Two cables leave a motor on one flat, 39 wide with its long edges rounded by 2, and need a cover that seals one and anchors both. Datum: the housing's rear face and the middle of the flat; minus is toward the front.

- Housing: M2.5 threads at -21.5, 16.4 to either side. Window for the power cores at -6.
- Encoder cover: starts at +4, on a flat that falls away by 0.7 degrees. M2.5 thread at +23.5. Signal lead, 6 across, comes straight out at +13, through a grommet whose flange is 17 x 11 and 3.8 thick, to be pressed to about 3.1. Further out, a guard sleeve makes the lead 7 across.
- Gasket on the housing: 1.5 thick, to be pressed to 1.2.
- Power lead: 6 across, its middle 4.9 above the flat, leaves toward the front through a grommet 7.4 high. The grommet's neck is 9.4 wide at the foot and 1.75 long, its flange 12 wide and 3 thick.
- Each lead carries a crimped clamp, 5 long, with ears 12.4 across and 2 thick. It must take pull, push and twist.

Stand out 15 at most. Oil mist; the power side to IP65. 20,000 a year.

The front screws stand 32.8 mm apart, and the cover must press the gasket all the way between them. That calls for a stiff piece, so it is die-cast A380 with 1.6 mm walls, 8.8 mm high with sloping sides.

A sealed chamber takes the power cores. It ends 0.5 mm in front of the housing's rear face, so its seal never crosses a joint. Where it is widest, its side walls reach over the flat's rounded edges, and only about 1.4 mm of their 1.8 mm feet squeeze the gasket. That is the narrowest part of the seal, and the place to watch in the IP65 test. The tail behind it is open, because the signal grommet seals on the cover itself.

Stops 1.2 mm high round the front screws stand on the housing and set the gasket's squeeze. The tail screw's boss reaches a little lower, to follow the falling flat.

A cradle in the chamber has a pocket 5.6 mm long for the power clamp's ears. An oval sleeve round the signal lead presses the grommet's flange and holds the other clamp. The lead leaves by a 7.2 mm hole with a rounded edge. The nose has an opening for the power grommet.

The model, in FreeCAD:

```python
"""Lead box. Die cast, so that it spans from screw to screw without lifting off its gasket.

y runs toward the rear from the nose, which lies at -29.5 from the housing's rear face.
z runs away from the motor, from the top of the pressed gasket, 1.2 above the flat.
"""

import FreeCAD as App
import Part
from FreeCAD import Vector
from math import cos, radians, tan

FRAME = 60
HOUSING_AT, HOUSING_L = 10, 88
RIM_L = 4
REAR_AT = HOUSING_AT + HOUSING_L
COVER_AT = REAR_AT + RIM_L
M25_CLEAR = 2.9
CORE_DRAFT = 3
CORE_R = 0.6
COVER_DRAFT = 0.7
BOX_AT, BOX_H, BOX_WALL, BOX_DRAFT, BOX_CORE_DRAFT = 68.5, 8.8, 1.6, 2, 3.5
GASKET_SET = 1.2
STOP_D = 5
BOX_W, BOX_LAND, BOX_LEAN, BOX_WIDE_L, BOX_L, BOX_TAIL_W = 38, 0.6, 29, 18, 58, 20
BOX_SCREW_AT, BOX_SCREW_OFF, BOX_NOTCH_W, BOX_SEAT = 8, 16.4, 6.6, 1.2
CHAMBER_L, TAIL_SCREW_AT, TAIL_BOSS_D = 29, 53, 8
SIGNAL_AT = 42.5
SIGNAL_W = 14
SIGNAL_L = 8
SIGNAL_LAND = 1.5
SIGNAL_FLANGE_L = 3
SIGNAL_HOLE_D = 7.2
GROMMET_W = 9
GROMMET_NECK = 1.75
GROMMET_FLANGE_L = 3
LEAD_UP = 3.7
CLAMP_L = 5
CLAMP_EAR_T = 2
CLAMP_PLAY = 0.15
CRADLE_AT, CRADLE_W, CRADLE_WALL, CRADLE_GAP, CRADLE_FROM = GROMMET_NECK + GROMMET_FLANGE_L + 0.1, 13.4, 1.5, 7.2, 1.8
CLAMP_AT = CRADLE_AT + CRADLE_WALL + 2 * CLAMP_PLAY


def lean(depth, angle):
    return depth * tan(radians(angle))


BOX_SCREWS = [(-BOX_SCREW_OFF, BOX_SCREW_AT), (BOX_SCREW_OFF, BOX_SCREW_AT)]
COVER_SIDE = FRAME / 2 - lean(BOX_AT + TAIL_SCREW_AT - COVER_AT, COVER_DRAFT)
UP, DOWN = Vector(0, 0, 1), Vector(0, 0, -1)


def polygon(corners):
    return Part.makePolygon(corners + corners[:1])


def ruled_loft(sections):
    """A solid through polygons of equally many corners."""
    return Part.makeLoft([polygon(s) for s in sections], True, True)


def rectangle(x, y, w, l, z):
    return [Vector(x + i * w / 2, y + j * l / 2, z) for i, j in ((-1, -1), (1, -1), (1, 1), (-1, 1))]


def drafted_block(x, y, w, l, z, height, taper):
    """A rectangular block that narrows by taper on its way up."""
    d = 2 * lean(height, taper)
    return ruled_loft([rectangle(x, y, w, l, z), rectangle(x, y, w - d, l - d, z + height)])


def joined(arcs):
    """A closed wire of arcs with straight lines between them."""
    edges = []
    for last, arc in zip(arcs[-1:] + arcs[:-1], arcs):
        edges += [Part.makeLine(last.Vertexes[-1].Point, arc.Vertexes[0].Point), arc]
    return Part.Wire(edges)


def rounded_rectangle(x, y, w, l, r, z):
    corners = ((1, 1), (-1, 1), (-1, -1), (1, -1))
    return joined([
        Part.makeCircle(r, Vector(x + i * (w / 2 - r), y + j * (l / 2 - r), z), UP, 90 * n, 90 * n + 90)
        for n, (i, j) in enumerate(corners)
    ])


def slot(x, y, separation, width, z):
    return joined([
        Part.makeCircle(width / 2, Vector(x + separation / 2, y, z), UP, -90, 90),
        Part.makeCircle(width / 2, Vector(x - separation / 2, y, z), UP, 90, 270),
    ])


def drafted_slot(x, y, separation, width, z, height, taper):
    """A slot from z to z + height, up or down, that narrows by taper on its way."""
    end_width = width - 2 * lean(abs(height), taper)
    return Part.makeLoft([slot(x, y, separation, width, z), slot(x, y, separation, end_width, z + height)], True, True)


def box_half_width(y):
    return BOX_W / 2 - max(y - BOX_WIDE_L, 0) * (BOX_W - BOX_TAIL_W) / 2 / (BOX_L - BOX_WIDE_L)


def box_corners(z, inset, front, back):
    """The lead box in plan at height z, inside its sloping sides by inset, between two stations of its own."""
    draft = lean(z, BOX_CORE_DRAFT if inset else BOX_DRAFT)
    stations = [front + draft, *[BOX_WIDE_L] * (front < BOX_WIDE_L), back - draft]
    side = [(box_half_width(y) - lean(max(z - BOX_LAND, 0), BOX_LEAN) - inset, y) for y in stations]
    return [Vector(x, y, z) for x, y in side] + [Vector(-x, y, z) for x, y in side[::-1]]


def box_sections(top, inset, front, back):
    return [box_corners(z, inset, front, back) for z in (0, BOX_LAND, top)]


def box_solid(top, inset, front, back):
    """The solid through the box's sections, with one flat face at each end."""
    sections = box_sections(top, inset, front, back)
    faces = [f for f in ruled_loft(sections).Faces if abs(f.CenterOfMass.x) > 1 or f.BoundBox.ZLength < 0.1]
    half = len(sections[0]) // 2
    for right, left in ((0, -1), (half - 1, half)):
        faces.append(Part.Face(polygon([s[right] for s in sections] + [s[left] for s in sections[::-1]])))
    return Part.Solid(Part.Shell(faces))


def edges_at(shape, z):
    return [e for e in shape.Edges if abs(e.CenterOfMass.z - z) < 1e-4]


roof, inset = BOX_H - BOX_WALL, BOX_WALL / cos(radians(BOX_LEAN))
flange_at, pocket_l = SIGNAL_FLANGE_L - GASKET_SET, CLAMP_L + 4 * CLAMP_PLAY
box = box_solid(BOX_H, 0, 0, BOX_L)
box = box.makeFillet(0.8, edges_at(box, BOX_H))

# The sealed chamber for the power cores, and the open tail
for front, back in ((BOX_WALL, CHAMBER_L - BOX_WALL), (CHAMBER_L, BOX_L - BOX_WALL)):
    room = box_solid(roof, inset, front, back)
    box = box.cut(room.makeFillet(CORE_R, edges_at(room, roof)))

# The cradle backs the power grommet, and has a pocket for the clamp's ears
cradle_y = CLAMP_AT + CLAMP_L / 2
cradle_w, cradle_l = (CRADLE_W - CRADLE_GAP) / 2, pocket_l + 2 * CRADLE_WALL
grow = lean(roof + 0.2 - CRADLE_FROM, CORE_DRAFT)
pocket = drafted_block(0, cradle_y, 2 * CRADLE_W, pocket_l, CRADLE_FROM,
                       LEAD_UP + CLAMP_EAR_T / 2 + CLAMP_PLAY - CRADLE_FROM, CORE_DRAFT)
for side in (-1, 1):
    x = side * (CRADLE_W + CRADLE_GAP) / 4
    cradle = Part.makeLoft([
        rounded_rectangle(x, cradle_y, cradle_w, cradle_l, 0.4, CRADLE_FROM),
        rounded_rectangle(x, cradle_y, cradle_w + 2 * grow, cradle_l + 2 * grow, 0.4 + grow, roof + 0.2),
    ], True, True)
    box = box.fuse(cradle.cut(pocket))
box = box.removeSplitter()
cradle_roots = [
    e for e in edges_at(box, roof)
    if abs(e.CenterOfMass.x) < CRADLE_W / 2 + 1 and abs(e.CenterOfMass.y - cradle_y) < cradle_l / 2 + 1
]
box = box.makeFillet(CORE_R, cradle_roots)

# A notch for each front screw, walled off from the chamber
within = box_solid(roof + 0.4, 0.4, 1, BOX_L)
for x, y in BOX_SCREWS:
    wall = drafted_slot(x * 1.4, y, 0.8 * BOX_SCREW_OFF, BOX_NOTCH_W + 2 * 1.2, 0, BOX_H, -BOX_CORE_DRAFT)
    box = box.fuse(wall.common(within))
box = box.removeSplitter()
for x, y in BOX_SCREWS:
    box = box.cut(drafted_slot(x * 1.4, y, 0.8 * BOX_SCREW_OFF, BOX_NOTCH_W, BOX_H, BOX_SEAT - BOX_H, BOX_CORE_DRAFT))

# A stop round each front screw stands on the housing and sets the gasket's squeeze
for x, y in BOX_SCREWS:
    box = box.fuse(Part.makeCone(STOP_D / 2, STOP_D / 2 - lean(GASKET_SET, BOX_CORE_DRAFT), GASKET_SET,
                                 Vector(x, y, 0), DOWN))
box = box.removeSplitter()

# A sleeve presses the signal grommet's flange and holds the lead's clamp; a web ties it to the tail screw's boss
foot = COVER_SIDE - FRAME / 2 - GASKET_SET
sleeve_h = roof + 0.2 - flange_at
box = box.fuse(drafted_slot(0, SIGNAL_AT, SIGNAL_W - SIGNAL_L, SIGNAL_L + 2 * SIGNAL_LAND,
                            flange_at, sleeve_h, -BOX_CORE_DRAFT))
box = box.fuse(drafted_block(0, TAIL_SCREW_AT - TAIL_BOSS_D / 2, TAIL_BOSS_D / 2 + 1, 3,
                             flange_at, sleeve_h, -BOX_CORE_DRAFT)).removeSplitter()
box = box.cut(drafted_slot(0, SIGNAL_AT, SIGNAL_W - SIGNAL_L, SIGNAL_L, flange_at, roof - flange_at, BOX_CORE_DRAFT))
boss_h = roof + 0.2 - foot
box = box.fuse(Part.makeCone(TAIL_BOSS_D / 2, TAIL_BOSS_D / 2 + lean(boss_h, CORE_DRAFT), boss_h,
                             Vector(0, TAIL_SCREW_AT, foot))).removeSplitter()
seat_r, seat_depth = BOX_NOTCH_W / 2 - 0.2, BOX_H - BOX_SEAT
box = box.cut(Part.makeCone(seat_r, seat_r - lean(seat_depth, BOX_CORE_DRAFT), seat_depth,
                            Vector(0, TAIL_SCREW_AT, BOX_H), DOWN))

# The signal lead's hole, rounded where the lead bends
box = box.cut(Part.makeCone(SIGNAL_HOLE_D / 2, SIGNAL_HOLE_D / 2 + lean(BOX_WALL, BOX_CORE_DRAFT), BOX_WALL,
                            Vector(0, SIGNAL_AT, roof))).removeSplitter()
rim = [
    e for e in edges_at(box, BOX_H)
    if isinstance(e.Curve, Part.Circle) and e.Curve.Center.distanceToPoint(Vector(0, SIGNAL_AT, BOX_H)) < 1e-3
]
box = box.makeFillet(1, rim)

# Gate in the nose for the power grommet
gate_top = GROMMET_W / 2 - lean(roof, CORE_DRAFT)
gate = Part.Face(polygon([
    Vector(-GROMMET_W / 2, -1, 0),
    Vector(GROMMET_W / 2, -1, 0),
    Vector(gate_top, -1, roof),
    Vector(-gate_top, -1, roof),
]))
box = box.cut(gate.extrude(Vector(0, BOX_WALL + 2.5, 0)))
for x, y in [*BOX_SCREWS, (0, TAIL_SCREW_AT)]:
    box = box.cut(Part.makeCylinder(M25_CLEAR / 2, 2 * BOX_H, Vector(x, y, -BOX_H / 2)))

result = box.removeSplitter()
Part.show(result)
```
